- Keeps a cam shaft from turning back between strokes of a hand lever that stretches a spring.
- Datum: the shaft's axis. Angles count in the charging direction, from a flat of the shaft's hexagon, with the spring relaxed.
- Shaft: hexagon, 22 mm across flats. Spacers on both sides leave 12 mm of length.
- Pawl: 10 mm wide, sprung inward, its nose fixed at 285°. The nose is a 64° wedge with a radial front. Its corner, at a radius of 25.7 mm when sharp, is rounded by 1.6 mm and so reaches in to 26.7 mm.
- Each stroke turns the shaft by 17.5°. Dead centre comes after 180°. Beyond it the spring drives the shaft on round, and the pawl must never catch it there.
- Torque: up to 38 N m.
- 2,000 a year, lightly oiled, indoors.

The tooth pitch must be below the 17.5° stroke, with something left for play. At 15° the pawl drops in on every stroke with 2.5° to spare, and twelve strokes reach dead centre.

Thirteen radial tooth faces stand from 105° to 285°, which covers exactly the 180° of charging. The rest of the rim is plain at the 25.5 mm root radius, so the pawl can't stop a closing stroke halfway.

The teeth reach 30 mm. The rounding of the pawl's 64° corner takes 1.6 / tan 32° = 2.6 mm of its front, up to a radius of 28.3 mm, so 1.7 mm of the face bears. At about 29.1 mm the torque gives 38 / 0.0291 = 1.3 kN, or some 77 MPa on 10 x 1.7 mm, which is still far below the steel's yield point. Fillets of 1.6 mm ease the tooth roots.

42CrMo4 is milled from a laser-cut blank, the hexagon broached, and the surface nitrided against the pawl's wear.

The part in CadQuery (millimetres):

```python
"""Ratchet. It has teeth for the charging half of the turn only, so that the pawl can't hold an unfinished closing stroke."""

import math
import cadquery as cq

O = (0, 0)


def sin(angle):
    return math.sin(math.radians(angle))


def cos(angle):
    return math.cos(math.radians(angle))


def radial(centre, radius, angle):
    return centre[0] + radius * cos(angle), centre[1] + radius * sin(angle)


HEX = 22
DISC_T = 12
RATCHET_R, RATCHET_ROOT, RATCHET_PITCH, RATCHET_FILLET = 30, 25.5, 15, 1.6
HOLD_TOOTH = 285  # the tooth that the pawl stands behind


def hexagon(across_flats):
    return [radial(O, across_flats / 2 / cos(30), 30 + 60 * k) for k in range(6)]


def inside_corner(edge):
    """Whether an upright edge is a sharp corner that a cutter has to round."""
    centre = edge.Center()
    return math.hypot(centre.x, centre.y) < (RATCHET_ROOT + RATCHET_R) / 2


faces = range(HOLD_TOOTH - 180, HOLD_TOOTH + 1, RATCHET_PITCH)
corners = [radial(O, r, a) for a in faces for r in (RATCHET_ROOT, RATCHET_R)] + [radial(O, RATCHET_ROOT, HOLD_TOOTH + RATCHET_PITCH)]
plain_middle = (HOLD_TOOTH + RATCHET_PITCH + HOLD_TOOTH + 180) / 2

ratchet = (
    cq.Workplane("XY")
    .polyline(corners)
    .threePointArc(radial(O, RATCHET_ROOT, plain_middle), corners[0])
    .close()
    .extrude(DISC_T)
    .edges("|Z")
    .filter(inside_corner)
    .fillet(RATCHET_FILLET)
)
ratchet = ratchet.cut(cq.Workplane("XY").polyline(hexagon(HEX)).close().extrude(DISC_T))

result = ratchet
```
